Two of the four rotors on a 38 kg spraying drone turn clockwise, seen from above. Each carries two of these blades, which swing on pivots so that they can be folded for transport.

- Pivot: 36 mm from the rotor axis, in a bronze bush 12.08 mm outside and 10 mm long, pressed into the blade.
- Clamp plates: 13.2 mm apart, with a 1.6 mm washer on each side of the blade.
- Folded, the two blades lie side by side with their pivots 72 mm apart.
- The next rotor's axis is 1,099 mm away.
- On the rear arm an antenna, 20 mm thick at the blade's height, stands 484 mm from the rotor axis and ends 13 mm above the middle of the blade's root.
- Lift per blade: 46 N at 2,800 rpm in hover, with at most 2 N m of drag torque; 95 N at 4,000 rpm.
- Rain, sun and pesticide mist.
- Needed: 16,000 a year, at a low price.

A large disc hovers on least power. The blade reaches 421 mm from its pivot, which makes a 914 mm rotor and leaves 185 mm to the next one. The antenna sets the limit: 484 - 10 - 457 leaves 17 mm at the tip, so the blade can't grow into the 185.

Price and number point to injection moulding in glass-filled nylon. It is heavier than carbon: I estimate 115 g, centred some 193 mm out, so at 4,000 rpm it pulls 0.115 x 0.193 x 419² = 3.9 kN. The root is 32 mm wide and 10 mm thick. Through the eye it has 180 mm², so 22 MPa on average; the peak beside the bush, perhaps 68 MPa, needs a spin test.

Between its rim and the ring round the bush, the root is cored to a 6.6 mm web, close to the blade's own thickness, so that it cools evenly.

The twist follows a pitch of 325 mm: 24 degrees at 80 mm from the pivot, 6.5 at the tip. The widest chord spans 67 mm, which leaves 5 mm between folded blades. Thickness falls to 1.5 mm at the tip, where mass costs most pull.

The part in build123d (millimetres):

```python
"""Clockwise blade."""

import math
from build123d import *

ROOT_T = 10
ROOT_W = 32
BUSH_D = 12
SHANK_T, ROOT_RIM = 6.6, 3.5  # the root is cored out between its rim and the ring round its bush
BLADE_ROWS = [  # from the pivot: x, leading edge, trailing edge, thickness, twist for 325 of pitch, rise
    (18, 16, -16, SHANK_T, 0, 0), (32, 16, -18, 6.6, 8, -1), (55, 19, -29, 6.6, 21, -3), (80, 24, -40, 6.5, 24, -4),
    (118, 25, -42, 6.4, 19, -2), (168, 24, -39, 6, 14, 1), (228, 21, -34, 5.3, 11, 3), (288, 18, -29, 4.4, 9, 5),
    (348, 13, -24, 3.4, 8, 7), (396, 7, -20, 2.4, 7, 8.5), (421, -3, -17, 1.5, 6.5, 9)]
BLADE_LAND = 0.9


def slope(degrees):
    return math.tan(math.radians(degrees))


def outline(corners, plane=Plane.XY, inset=0, holes=()):
    """A sketch through corners (x, y) or (x, y, radius), less round holes (x, y, d)."""
    points = [corner[:2] for corner in corners]
    clockwise = sum(p[0] * q[1] - q[0] * p[1] for p, q in zip(points, points[1:] + points[:1])) < 0
    with BuildSketch(plane) as sketch:
        with BuildLine():
            Polyline(points[::-1] if clockwise else points, close=True)
        make_face()
        for x, y, *radius in corners:
            if any(radius):
                fillet(sketch.vertices().sort_by_distance((x, y, 0))[0], radius[0])
        if inset:
            offset(amount=-inset, kind=Kind.INTERSECTION)
        for x, y, d in holes:
            with Locations((x, y)):
                Circle(d / 2, mode=Mode.SUBTRACT)
    return sketch.sketch


def across(corners, width, y=0, mode=Mode.ADD):
    """A side profile (x, z), extruded evenly about y."""
    extrude(outline(corners, Plane.XZ.offset(-y)), width / 2, both=True, mode=mode)


AEROFOIL = [(0, 0), (0.05, 0.5), (0.15, 0.86), (0.32, 1), (0.55, 0.83), (0.8, 0.42), (1, 0)]  # share of the chord, share of the thickness


def blade_root():
    end, face, web = BLADE_ROWS[0][0], ROOT_T / 2, SHANK_T / 2
    with BuildPart() as root:
        for width, eye, low, high, mode in ((ROOT_W, BUSH_D, 0, face, Mode.ADD), (ROOT_W - 2 * ROOT_RIM, BUSH_D + 2 * ROOT_RIM, web, face, Mode.SUBTRACT)):
            with BuildSketch(Plane.XY.offset(low)):
                Circle(width / 2)
                Rectangle(end, width, align=(Align.MIN, Align.CENTER))
                Circle(eye / 2, mode=Mode.SUBTRACT)
            extrude(amount=high - low, mode=mode)
        across([(BUSH_D / 2, face), (end - 1, web), (end, web), (end, face)], 2 * ROOT_W, mode=Mode.SUBTRACT)
        mirror(about=Plane.XY)
    return root.part


hand = -1

with BuildPart() as part:
    for x, lead, trail, thickness, twist, rise in BLADE_ROWS:
        land = {BLADE_ROWS[0][0]: SHANK_T, BLADE_ROWS[1][0]: 4.5, BLADE_ROWS[2][0]: 2}.get(x, BLADE_LAND)
        faces = []
        for way, share in ((1, 0.8), (-1, 0.2)):
            chord = [(lead + (trail - lead) * along, land / 2 + (thickness - land) * share * full) for along, full in AEROFOIL]
            faces.append([(hand * y, rise + (y - (lead + trail) / 2) * slope(twist) + way * half) for y, half in chord])
        with BuildSketch(Plane.YZ.offset(x)):
            with BuildLine():
                upper, lower = faces
                Spline(upper)
                Line(upper[-1], lower[-1])
                Spline(lower[::-1])
                Line(lower[0], upper[0])
            make_face()
    loft()
    add(blade_root())

result = part.part
```
